The lower cover closes a 21 g toy quadcopter and is what it lands on, including 1 m drops. Heights are in mm from the floor, x and y from the centre, tail at −x.

- Upper cover and circuit board rest on yours at 13.3. Screws, 1.2 × 4 with 2.3 mm heads, enter from below at radius 24.5 on the diagonals.
- Motors, held in the upper cover's collars: axes at radius 36 on the diagonals, 6 across, rear at 10.4, leads looping down to 8.6. They need air.
- Upper cover's tabs, for snapping on: 8.25 out from each motor axis, 5.1 wide, 13.3 to 14.6 high. Each stands out from a hood, 7.65 out and 8.2 wide, that rises from 13.3.
- Cell: 17 (x) by 25, from 3.8 to 10.3; it may swell by a tenth.
- Tail: switch lever at y −1.8, height 12.6, travel 1.5; charge socket at y 5.6, 4.25 wide, 3.5 deep below 13.3. A lamp beside it must show, and so must a heading lamp at each motor.

Keep it light. Tools open straight; minimum walls are 0.9 in styrenics, 0.7 in polyolefins. Yearly need: 200,000.

White PP, injection moulded at 0.7 mm, is the lightest wall allowed. It bends without cracking and lets the lamps glow through.

The belly is closed and flat at 2.4 mm, so its inner face lies 0.7 mm under the cell: room for a tenth of swelling, and a broad face in a crash. Two low walls stand 0.5 mm off the cell's sides. Under each motor a cup ends in three feet. Its three ribs centre the can and have steps 0.2 mm below its rear; its floor is open for air.

At each pod a loop snaps over the tab. It must spring 0.5 mm, so slots free its 0.75 mm legs over about 6.5 mm, for a strain of 1.3%. One mould half passes through the loop and the other down behind the legs, which avoids side actions. Four wells sink the screw heads and carry the board. Two notches in the tail's rim clear the lever and the socket.

The model, in build123d:

```python
"""Bottom shell."""

import functools
import math
from build123d import *

DIAGONAL = 72
ARMS = (45, 135, 225, 315)
SEAM = 13.3  # the shells meet here
TOP_WALL = 0.9
BOTTOM_WALL = 0.7
DRAFT = 1.5  # degrees
RIB_DRAFT = 1
SHUT_OFF_DRAFT = 3  # where steel shuts on steel
ROOT_FILLET = 0.25  # inside the pods; the roots of ribs and bosses are left sharp
WAIST = 15.7  # from the middle to a side
SIDE_R = 26
ARM_END = 32.5  # the arms end inside the pods
SKIN_DRAFT = 1.5
BELLY = dict(side=-1, middle=12.2, arm=1.8, reach=21.2, fall=5.4, across=7, full=5)
BELLY_FLAT, BELLY_EDGE = 2.4, 2  # the belly ends in a closed, flat floor under the cell
BLEND = 1.2  # where an arm runs into its pod
POD_R = 6.2
COLLAR_TOP = 23.3
CHEEK_ANGLE, CHEEK_INSET, CHEEK_FLARE, CHEEK_CORNER = 36.5, 0.5, 0.15, 0.3
BAND_Z, BAND_EDGE, CONE_Z = 11.4, 1, 9.3
CUP_R, CUP_RIM, CUP_FLOOR = 5.55, 3, 5.3
FOOT_R, FOOT_T, FOOT_W, FOOT_CORNER, FOOT_ANGLES = 5.3, BOTTOM_WALL, 2.7, 0.5, (0, 90, -90)
NOTCH_W = 2.4
CUP_RIBS, CUP_RIB_TOP = (0, 120, -120), 12  # they centre the motor, and their steps catch it when it is knocked down
CUP_HOLE_R = 4.3  # in the cup's floor, for cooling air; a heading lamp glows through each white cup
CORBEL_R, CORBEL_FOOT, CORBEL_Z = 2.2, 7.6, 9.4  # the ribs' undersides slope up between these heights
LOWER_CHEEK = [(SEAM, 7.6, 1.2), (9.3, 7.4, 1), (8.2, 5.7, 1)]  # it screens the slot behind the latch's leg
LEDGE_R = 6.9  # the band swells under the hood
TAB_H = 1.3
RAMP_W = 0.3
LOOP_IN, LOOP_OUT, LOOP_W, LOOP_GAP = 7.75, 8.5, 8, 5.4
LOOP_FOOT, LOOP_TOP = 7.9, 16
LOOP_ROOT = 8.7  # slots free the legs from here up, so that they spring over the tab with 1.3% of strain
LATCH_PLAY = 0.15
MOTOR_D = 6
MOTOR_L = 12
MOTOR_FACE = COLLAR_TOP - TOP_WALL  # against the collar's lid, which takes the thrust
MOTOR_REAR = MOTOR_FACE - MOTOR_L
MOTOR_PLAY = 0.2  # on the diameter, in the ribs of collar and cup
MOTOR_STOP = MOTOR_REAR - 0.2  # steps in the cup's ribs catch a knock on the propeller
SCREW_CIRCLE_R = 24.5
WELL_D, SCREW_HOLE_D = 2.7, 1.4
CELL_W = 17
CRADLE_L, CRADLE_PLAY, CRADLE_TOP = 8, 0.5, 6  # a low wall along each side of the cell; a tenth of its thickness is free under it, for swelling
SWITCH_AT = (-12.6, -1.8)
SWITCH_H = 1.4
LEVER_W = 1.3
LEVER_T = 0.8
SWITCH_TRAVEL = 1.5
SOCKET_AT = (-11.3, 5.6)
SOCKET_W = 4.25
SOCKET_H = 3.5
PODS = [Rot(0, 0, angle) * Pos(DIAGONAL / 2, 0) for angle in ARMS]
SCREWS = [Rot(0, 0, angle) * Pos(SCREW_CIRCLE_R, 0) for angle in ARMS]
UP = (Align.CENTER, Align.CENTER, Align.MIN)


def lean(height, angle=DRAFT):
    """How far a drafted wall leans over this height."""
    return abs(height) * math.tan(math.radians(angle))


def turned(profile, arc=360):
    """A profile of (radius, z), revolved about z, evenly to both sides of +x."""
    with BuildPart() as solid:
        with BuildSketch(Plane.XZ.rotated((0, 0, -arc / 2))):
            with BuildLine():
                Polyline(*profile, close=True)
            make_face()
        revolve(axis=Axis.Z, revolution_arc=arc)
    return solid.part


def block(x0, x1, width, z0, z1, taper=DRAFT):
    """A block astride the x axis that narrows from z0 to z1."""
    base = Plane(((x0 + x1) / 2, 0, z0), x_dir=(1, 0, 0), z_dir=(0, 0, z1 - z0))
    with BuildPart() as solid:
        with BuildSketch(base):
            Rectangle(x1 - x0, width)
        extrude(amount=abs(z1 - z0))
        draft(solid.faces().filter_by(Axis.Z, reverse=True), base, taper)
    return solid.part


def rib(profile, width, root):
    """An upright rib with a profile of (x, z). It is this wide at height root, and narrows toward its far end."""
    xs, zs = zip(*profile)
    tip = max(zs, key=lambda z: abs(z - root))
    with BuildPart() as solid:
        with BuildSketch(Plane.XZ):
            with BuildLine():
                Polyline(*profile, close=True)
            make_face()
        extrude(amount=width, both=True)
        add(block(min(xs) - 1, max(xs) + 1, width, root, tip, RIB_DRAFT), mode=Mode.INTERSECT)
    return solid.part


def skin_section(form, wall, share):
    """A section of the body from the seam up to the crest of an arm; share runs from 0 at the waist to 1 in the pod."""
    centre, radius = Vector(WAIST + SIDE_R, 0), SIDE_R + wall
    angle = share * (math.pi / 4 + math.asin((ARM_END - centre.X / math.sqrt(2)) / radius))
    rim = centre + Vector(-math.cos(angle), math.sin(angle)) * radius
    run = Vector(1, 1).normalized() * ARM_END * share - rim
    crown = lambda r: form["arm"] + (form["middle"] - form["arm"]) * math.exp(-(abs(r) / form["reach"]) ** form["fall"])
    points = [rim + Vector(0, 0, SEAM)]
    for k in range(1, 17):
        p = rim + run * (k / 16) ** form["full"]
        from_crest, from_side = abs(p.X**2 - p.Y**2) / (2 * p.length + 1e-9), (p - centre).length - radius
        out = from_crest / (from_crest + from_side)
        top = crown(p.length) - wall * math.hypot(1, crown(p.length + 0.5) - crown(p.length - 0.5))
        height = top * (1 - out ** form["across"]) ** (1 / form["full"])
        points.append(p + run.normalized() * lean(height, SKIN_DRAFT) * out + Vector(0, 0, SEAM + form["side"] * height))
    return Edge.make_spline(points, parameters=list(range(17)))


def skin(form, wall=0):
    """Dome or belly as a solid; with a wall, the room inside it. Half an arm is lofted, then mirrored and patterned."""
    sections = [skin_section(form, wall, k / 20) for k in range(21)]
    flank = Shell.make_loft([Wire([section]) for section in sections]).face()
    diagonal = Plane((0, 0, 0), z_dir=(1, -1, 0))
    left, right = sections[-1], sections[-1].mirror(diagonal)
    end = Face(Wire([left, right, Edge.make_line(left @ 0, right @ 0)]))
    faces = [face.rotate(Axis.Z, 90 * k) for face in (flank, flank.mirror(diagonal), end) for k in range(4)]
    rim = [edge for face in faces for edge in face.edges() if abs(edge.center().Z - SEAM) < 1e-4]
    return Solid(Shell([*faces, Face(Wire(rim))]))


def belly(wall=0):
    """The belly, cut off at its floor; with a wall, the room inside it."""
    with BuildPart() as solid:
        add(skin(BELLY, wall))
        split(bisect_by=Plane.XY.offset(BELLY_FLAT + wall))
        fillet(solid.edges().group_by(Axis.Z)[0], BELLY_EDGE - wall)
    return solid.part


def blended(body, barrel):
    """Dome or belly with a barrel on each arm, and a blend where they meet."""
    with BuildPart() as solid:
        add(body)
        with Locations(*PODS):
            add(barrel)
        fillet(solid.edges(Select.NEW).filter_by(GeomType.BSPLINE).filter_by(lambda edge: abs(edge.center().Z - SEAM) > 0.5), BLEND)
    return solid.part


def cheeks(rows):
    """The two rounded ribs that flank a pod's latch and flare into the barrel."""
    with BuildPart() as cheek:
        for z, radius, width in rows:
            inner = lean(z - SEAM, RIB_DRAFT) - CHEEK_INSET
            with BuildSketch(Plane.XY.offset(z)) as section:
                Polygon((4, inner), (radius, inner), (radius, inner + width), (4, inner + width + CHEEK_FLARE * (radius - 4)), align=None)
                fillet(section.vertices().group_by(Axis.X)[-1], CHEEK_CORNER)
        loft(ruled=True)
    left = cheek.part.rotate(Axis.Z, CHEEK_ANGLE)
    return [left, left.mirror(Plane.XZ)]


def loop_front():
    """The outline of a latch loop, seen from outside: two legs, and a bar with round shoulders."""
    with BuildPart() as front:
        with BuildSketch(Plane.YZ) as outline:
            with BuildLine():
                side = [(LOOP_W / 2 - lean(z - SEAM), z) for z in (LOOP_FOOT - 1, SEAM, LOOP_TOP)]
                Polyline(*side, *[(-y, z) for y, z in reversed(side)], close=True)
            make_face()
            fillet(outline.vertices().group_by(Axis.Y)[-1], 1)
        extrude(amount=9)
        add(loop_gap(), mode=Mode.SUBTRACT)
    return front.part


def loop_gap():
    """The room between a loop's legs, open downward."""
    return block(3, 10, LOOP_GAP + 0.2, LOOP_FOOT - 1, SEAM + TAB_H + LATCH_PLAY, RIB_DRAFT)


def loop_slots():
    """The slot behind each leg, open upward."""
    slot = [(POD_R + 0.05, SEAM), (POD_R + 0.15, LOOP_ROOT), (LOOP_IN - 0.7, LOOP_ROOT), (LOOP_IN - 0.3, LOOP_ROOT + 0.2), (LOOP_IN - 0.1, LOOP_ROOT + 0.7), (LOOP_IN, SEAM)]
    return turned(slot, 120) & loop_front()


def latch_loop():
    """Two legs that spring from the cup, before their slots are cut, and a bar over the tab; the bar's inner edge is ramped to ride over it."""
    profile = [(5, LOOP_FOOT), (LOOP_OUT - 1.2, LOOP_FOOT), (LOOP_OUT - 0.5, LOOP_FOOT + 0.35), (LOOP_OUT - 0.1, LOOP_FOOT + 1.2), (LOOP_OUT, SEAM),
               (LOOP_OUT - 0.03, LOOP_TOP), (LOOP_IN + RAMP_W, LOOP_TOP), (LOOP_IN + 0.03, LOOP_TOP - 0.6), (LOOP_IN, SEAM), (5, SEAM)]
    return turned(profile, 120) & loop_front()


def castellation():
    """What is missing from a cup's skirt: all under the rim but three feet, and four notches."""
    with BuildPart() as gaps:
        Cylinder(POD_R, CUP_RIM, align=UP)
        for angle in FOOT_ANGLES:
            with BuildSketch(Plane.YZ.rotated((0, 0, angle)).offset(3)) as foot:
                Polygon((-FOOT_W / 2, CUP_RIM), (lean(CUP_RIM) - FOOT_W / 2, 0), (FOOT_W / 2 - lean(CUP_RIM), 0), (FOOT_W / 2, CUP_RIM), align=None)
                fillet(foot.vertices().group_by(Axis.Y)[0], FOOT_CORNER)
            extrude(amount=4, mode=Mode.SUBTRACT)
        with PolarLocations(0, 4, 45):
            add(block(3, 7, NOTCH_W, CUP_RIM, CUP_FLOOR))
    return gaps.part


def cup_hollow():
    """The profile under the cup's ribs, from the top of the floor's hole to the axis."""
    return [(CUP_HOLE_R - 0.03, CUP_FLOOR + BOTTOM_WALL), (CUP_HOLE_R - 0.2, CORBEL_FOOT), (CORBEL_R, CORBEL_Z), (0, CORBEL_Z)]


def cup():
    """Band, cone and cup, down to the feet, hollow under its floor."""
    inside = FOOT_R - FOOT_T
    with BuildPart() as solid:
        add(turned([(0, SEAM), (POD_R, SEAM), (POD_R - lean(SEAM - BAND_Z, 2), BAND_Z), (CUP_R + 0.2, CONE_Z + 0.05), (CUP_R, CONE_Z), (FOOT_R, 0), (inside, 0),
                    (inside - lean(CUP_FLOOR, RIB_DRAFT), CUP_FLOOR), (CUP_HOLE_R, CUP_FLOOR), *cup_hollow()]))
        fillet(solid.edges().filter_by_position(Axis.Z, BAND_Z, BAND_Z), BAND_EDGE)
    return solid.part


def lower_pod():
    """What a cup carries: cheeks, the ledge under the hood, and the latch loop."""
    ledge = turned([(5, SEAM), (LEDGE_R, SEAM), (LEDGE_R - lean(BOTTOM_WALL), SEAM - BOTTOM_WALL), (5, SEAM - BOTTOM_WALL)], 90) & loop_gap()
    return [*cheeks(LOWER_CHEEK), ledge, latch_loop()]


def lower_pod_room():
    """The core of a cup: it leaves three stepped ribs, and shuts off on the cone that rises through the floor."""
    floor, bore, inside, seat = CUP_FLOOR + BOTTOM_WALL, POD_R - BOTTOM_WALL, CUP_R - BOTTOM_WALL, (MOTOR_D + MOTOR_PLAY) / 2
    with BuildPart() as room:
        add(turned([(0, SEAM), (bore, SEAM), (bore - lean(SEAM - BAND_Z, 2), BAND_Z), (inside + 0.2, CONE_Z + 0.3), (inside, CONE_Z + 0.1), (inside - 0.1, floor), *cup_hollow()]))
        fillet(room.edges().filter_by(GeomType.CIRCLE).group_by(Axis.Z)[0].sort_by(SortBy.RADIUS)[-1], ROOT_FILLET)
        seat_rib = rib([(seat - 0.7, CUP_FLOOR), (seat - 0.6, MOTOR_STOP), (seat, MOTOR_STOP), (seat + 0.02, CUP_RIB_TOP - 0.6), (seat + 0.5, CUP_RIB_TOP),
                        (POD_R, CUP_RIB_TOP), (POD_R, CUP_FLOOR)], BOTTOM_WALL + 0.25, CUP_FLOOR)
        with Locations(*[Rot(0, 0, angle) for angle in CUP_RIBS]):
            add(seat_rib, mode=Mode.SUBTRACT)
    return room.part


@functools.cache
def bottom_outside():
    seat = SEAM - BOTTOM_WALL
    with BuildPart() as outside:
        add(blended(belly(), cup()))
        with Locations(*PODS):
            add(castellation(), mode=Mode.SUBTRACT)
            add(lower_pod())
        with Locations(*SCREWS):
            add(turned([(0, 0), (WELL_D / 2 + lean(seat, RIB_DRAFT), 0), (WELL_D / 2, seat), (SCREW_HOLE_D / 2 + 0.03, seat), (SCREW_HOLE_D / 2, SEAM), (0, SEAM)]), mode=Mode.SUBTRACT)
    return outside.part


@functools.cache
def bottom_inside():
    """The room in the belly, with four screw wells that carry the board, the cell's cradle, the latches' slots and the tail's two notches."""
    side = CELL_W / 2 + CRADLE_PLAY
    with BuildPart() as inside:
        add(belly(BOTTOM_WALL))
        with Locations(*SCREWS):
            add(turned([(0, 0), (WELL_D / 2 + BOTTOM_WALL + lean(SEAM, RIB_DRAFT), 0), (WELL_D / 2 + BOTTOM_WALL, SEAM), (0, SEAM)]), mode=Mode.SUBTRACT)
        cradle = rib([(-CRADLE_L / 2, BELLY_FLAT), (1 - CRADLE_L / 2, CRADLE_TOP), (CRADLE_L / 2 - 1, CRADLE_TOP), (CRADLE_L / 2, BELLY_FLAT)], BOTTOM_WALL + 0.15, BELLY_FLAT)
        with PolarLocations(side + BOTTOM_WALL / 2, 2):
            add(cradle, rotation=(0, 0, 90), mode=Mode.SUBTRACT)
        with Locations(*PODS):
            add(lower_pod_room())
            add(loop_slots())
        with Locations((0, SWITCH_AT[1])):
            add(block(-WAIST - 2, -WAIST + 2, LEVER_W + SWITCH_TRAVEL + 1, SEAM, SEAM - SWITCH_H / 2 - LEVER_T / 2 - 0.5, SHUT_OFF_DRAFT))
        with Locations((0, SOCKET_AT[1])):
            add(block(-WAIST - 3, -WAIST + 2, SOCKET_W + 0.8, SEAM, SEAM - SOCKET_H - 0.3, SHUT_OFF_DRAFT))
    return inside.part


with BuildPart() as shell:
    add(bottom_outside())
    add(bottom_inside(), mode=Mode.SUBTRACT)

result = shell.part
```
